Please design the bar that ties the left and right halves of a toy's beam frame. One bar carries two eyes, one carries a bracket, and one stops the motor from sliding back.

Take the bar's centre as origin, with X across the frame. The side beams' inner faces are at X = ±12.1 and the beams are 7.8 mm thick. Each has a 4.9 mm hole along X at Y = Z = 0, with counterbores 6.2 across and 0.8 deep at both faces. Pins 4.7 mm across, with 5.9 mm collars and 5.6 mm lips, enter the bar along Z at X = −8, 0 and 8. They join parts whose faces lie at Z = ±4.1 or just beyond.

The motor's flat end, about 23 mm across, lies at Z = −4.1 and pushes with up to 66 N at stall. Children fit and remove the bar by hand. We use three in a toy, 90,000 a year.

One shape can do all three jobs if it survives the motor's push. I take the whole 66 N at the middle of a 24 mm span: 66 × 24/4 = 396 N mm. The middle hole leaves a section modulus of about 18 mm³, so the stress is 22 MPa. Acetal yields at about 65.

Acetal also suits the snap ends, which are moulded on, so the bar needs no loose pins. The mould parts at the bar's middle plane, and a core pin hollows each end.

The body is 7.4 mm high and 7.8 mm thick. Its three 4.9 mm holes have counterbores for collars and lips, and pockets from both faces keep the walls between them even.

Each end has a 5.9 mm collar and a slotted 4.7 mm pin with 5.6 mm lips that open in the beam's far counterbore. Ribs reaching 4.98 mm take out the play. The tips end at X = ±19.9, flush with the beams.

The part in CadQuery (millimetres):

```python
"""Cross bar. Three holes along Z and a snap end at each end."""

from math import radians, tan
import cadquery as cq

PITCH = 8
BEAM_W, BEAM_T, BEAM_EDGE = 7.4, 7.8, 0.3
HOLE = 4.9  # pin hole of the system
CBORE, CBORE_DEPTH = 6.2, 0.8
TUBE = 6.7  # outside of the sleeve round each hole
POCKET_W, POCKET_DEPTH = 5, 2.8
DRAFT, POCKET_DRAFT = 0.55, 2
PIN, PIN_BORE = 4.7, 3.1
COLLAR, COLLAR_T = 5.9, 1.4
LIP, LIP_RAMP = 5.6, 0.35  # ramped on both sides: about 20 N push a pin in, and 30 N pull it out again
PIN_SLOT, PIN_SLOT_DEPTH = 1.2, 6
RIB, RIB_TOP = 1.2, 4.98  # friction ribs stand over the hole
GAP = 0.1  # between moulded faces that lie together
HALF = BEAM_T / 2
SEAT = HALF - CBORE_DEPTH  # floor of a counterbore
SLOPE = tan(radians(DRAFT))
SIDES = (1, -1)
BAR_HOLES = 3


def pin_hole():
    """A pin hole about Z with its two counterbores, drafted toward both mouths."""
    mouth, rim = HOLE / 2 + SEAT * SLOPE, CBORE / 2 - CBORE_DEPTH * tan(radians(POCKET_DRAFT))
    return (
        cq.Workplane("XZ")
        .polyline([
            (0, -HALF), (CBORE / 2, -HALF), (rim, -SEAT), (mouth, -SEAT), (HOLE / 2, 0),
            (mouth, SEAT), (rim, SEAT), (CBORE / 2, HALF), (0, HALF),
        ])
        .close()
        .revolve(360, (0, 0, 0), (0, 1, 0))
    )


def beam_pocket():
    """The coring between two holes on X, from both faces: a shallow recess and a deep pocket."""
    sleeves = (
        cq.Workplane("XY", origin=(0, 0, HALF - POCKET_DEPTH))
        .pushPoints([(side * PITCH / 2, 0) for side in SIDES])
        .circle(TUBE / 2 + GAP / 2)
        .extrude(SEAT - HALF + POCKET_DEPTH, taper=POCKET_DRAFT)
    )
    return (
        cq.Workplane("XY", origin=(0, 0, HALF))
        .rect(PITCH, POCKET_W)
        .extrude(-POCKET_DEPTH, taper=POCKET_DRAFT)
        .cut(sleeves)
        .mirror("XY", union=True)
    )


def pin_end():
    """A hollow, slotted snap end along +Z, from the middle of its collar; the slot runs through along Y."""
    tip = PITCH - GAP
    lip = tip - CBORE_DEPTH  # the lip lies in the beam's far counterbore
    hollow_from = COLLAR_T / 2
    slot_end = tip - PIN_SLOT_DEPTH + PIN_SLOT / 2
    # squeezed together, the lips are as round as the hole
    squeezed = cq.Workplane("XY").slot2D(LIP, PIN + GAP).extrude(tip)
    collar = cq.Workplane("XY").circle(COLLAR / 2).extrude(COLLAR_T / 2)
    ribs = (
        cq.Workplane("XY")
        .polarArray((RIB_TOP - RIB) / 2, 45, 360, 4)
        .circle(RIB / 2)
        .extrude(tip - CBORE_DEPTH - 1)
    )
    bore = cq.Solid.makeCone(
        PIN_BORE / 2 - SLOPE * (tip - hollow_from), PIN_BORE / 2, tip - hollow_from,
        pnt=cq.Vector(0, 0, hollow_from),
    )
    slot = (
        cq.Workplane("XZ")
        .moveTo(-PIN_SLOT / 2, tip)
        .lineTo(-PIN_SLOT / 2, slot_end)
        .threePointArc((0, slot_end - PIN_SLOT / 2), (PIN_SLOT / 2, slot_end))
        .lineTo(PIN_SLOT / 2, tip)
        .close()
        .extrude(LIP, both=True)
    )
    return (
        cq.Workplane("XZ")
        .polyline([
            (0, 0), (PIN / 2, 0), (PIN / 2, lip), ((LIP + GAP) / 2, lip + LIP_RAMP), (PIN / 2, tip), (0, tip),
        ])
        .close()
        .revolve(360, (0, 0, 0), (0, 1, 0))
        .intersect(squeezed)
        .union(collar)
        .union(ribs)
        .cut(bore)
        .cut(slot)
    )


def side_pin(x):
    """The place of a snap end that points away from the origin along X, its slot along Z."""
    return cq.Location(cq.Plane(origin=(x, 0, 0), xDir=(0, 1, 0), normal=(x, 0, 0)))


reach = BAR_HOLES * PITCH / 2

# drafted both ways from its middle
bar = (
    cq.Workplane("XY")
    .slot2D((BAR_HOLES - 1) * PITCH + BEAM_W, BEAM_W)
    .extrude(HALF, taper=DRAFT)
    .faces(">Z")
    .edges()
    .fillet(BEAM_EDGE)
    .mirror("XY", union=True)
)

pocket = beam_pocket()
for side in SIDES:
    bar = bar.cut(pocket.translate((side * PITCH / 2, 0, 0)))
    bar = bar.union(
        cq.Workplane("YZ", origin=(side * reach, 0, 0)).circle(COLLAR / 2).extrude(-side * PITCH / 4)
    )

hole = pin_hole()
for x in (-PITCH, 0, PITCH):
    bar = bar.cut(hole.translate((x, 0, 0)))

pin = pin_end().val()
for side in SIDES:
    bar = bar.union(cq.Workplane(obj=pin.moved(side_pin(side * reach))))

result = bar
```
